- Ends a square steel tube, 63.5 mm outside, that guards a turning shaft and also carries a buffer. The flange is welded to the tube and must come off the upright steel plate beside it.
- That plate is 6.35 thick and can be tapped where the flange needs it.
- The shaft, 25.4 thick, runs through the middle of tube, flange and plate; take this axis as datum.
- At one end of the tube, two screw heads, 10 across, stand on the plate level with the axis, 46 to each side of it.
- When the lift carriage hits the buffer, each flange passes on 4.25 kN downward and a twist of 221 N m about the shaft.
- Indoors, -10 to 40 °C. 600 a year.

A laser-cut plate of S235, 4.76 mm thick, welds straight to the tube and is powder coated with it.

The two screw heads beside the axis leave 82 mm between them, so the flange is 80 mm wide. Its own screws can't sit at the sides and go above and below the tube instead. They stand 25 mm to each side and 43 mm up and down, which leaves 11 mm from screw axis to tube: enough for the head and a weld. That makes the flange 108 mm high.

Each M6 screw sits 49.7 mm from the axis. The twist gives 221 / (4 x 0.0497) = 1.1 kN a screw, and the downward load another 1.1 kN. Even where the two add up directly, a screw sees 2.2 kN of shear.

The 36 mm middle hole leaves 5 mm round the shaft, so a slightly skewed weld doesn't touch it.

The model, in CadQuery:

```python
"""Guard flange."""

import cadquery as cq

T5 = 4.76
CLEAR = {3: 3.4, 4: 4.5, 5: 5.5, 6: 6.6, 8: 9, 10: 11}  # ISO 273 medium holes
GUARD_FLANGE = (80, 108)
GUARD_SCREWS = [(y, z) for y in (-25, 25) for z in (-43, 43)]

flange = (
    cq.Workplane("XY")
    .rect(*GUARD_FLANGE)
    .extrude(T5)
    .edges("|Z")
    .fillet(10)
    .faces(">Z")
    .workplane(origin=(0, 0, T5))
    .hole(36)
    .pushPoints(GUARD_SCREWS)
    .hole(CLEAR[6])
)

result = flange
```
